We need 3,000 small links a year to carry the movement of a pressure gauge's sensing tube to its toothed sector. Each joins two parallel stainless pins 4.19 mm apart, with journals 1.16 mm in diameter and 0.7 mm long under 1.8 mm heads; it pulls or pushes with up to 2 N, turns about 55 degrees on the sector's pin and under 10 on the tube's, and has to follow the sector when that shifts 0.1 mm either way along its axis. It runs without lubricant at -40 to 60 C, a hairspring keeps the play in its joints to one side, and the case wall comes within 1.2 mm of the pins' centres.

Friction matters more than strength here, since the link carries only 2 N. I cut it by laser from 0.5 mm nickel silver, which can run dry on stainless pins, then ream both holes and tumble off the burrs.

- The holes are 1.2 mm, 0.04 mm over the journals. Across 0.5 mm of thickness that lets the link tilt by 0.04 / 0.5 = 0.08, or 0.33 mm over its length, so it follows the sector's 0.1 mm shift without binding. The hairspring keeps this play out of the reading.
- A thickness of 0.5 mm leaves 0.2 mm of float under the pin heads.
- The ends are round and 1.8 mm wide, like the heads. They leave 0.3 mm around each hole and pass the case wall by 0.3 mm. The stress beside a hole is 2 / (0.6 x 0.5) = 7 MPa.

The part in CadQuery (millimetres):

```python
"""Link."""

import math

import cadquery as cq


def polar(radius, angle):
    a = math.radians(angle)
    return cq.Vector(radius * math.cos(a), radius * math.sin(a))


TUBE_ARC = 240
TIP_ANGLE = 270 - TUBE_ARC
SWEEP, SCALE_START, ZERO = 270, 225, 135
MODULE = 0.3
PINION_TEETH = 8
SECTOR_TEETH = 54
CRANK = 1.95
CRANK_ANGLE = 15
CENTRES, RATIO = MODULE * (PINION_TEETH + SECTOR_TEETH) / 2, SECTOR_TEETH / PINION_TEETH
ARBOR = cq.Vector(CENTRES, 0)
SECTOR_TURN = (SCALE_START - SWEEP / 2 - ZERO) / RATIO  # at zero, from mid-scale
CAP_R = 11.2
LUG_PIN = -1.4
LINK_T = 0.5
LINK_W = 1.8
LINK_HOLE = 1.2
TIP_PIN = polar(CAP_R, TIP_ANGLE) + polar(LUG_PIN, TIP_ANGLE + 90)
CRANK_PIN = ARBOR + polar(CRANK, CRANK_ANGLE + SECTOR_TURN)
LINK_L = (TIP_PIN - CRANK_PIN).Length

result = (
    cq.Workplane("XY")
    .slot2D(LINK_L + LINK_W, LINK_W)
    .pushPoints([(-LINK_L / 2, 0), (LINK_L / 2, 0)])
    .circle(LINK_HOLE / 2)
    .extrude(LINK_T)
)
```
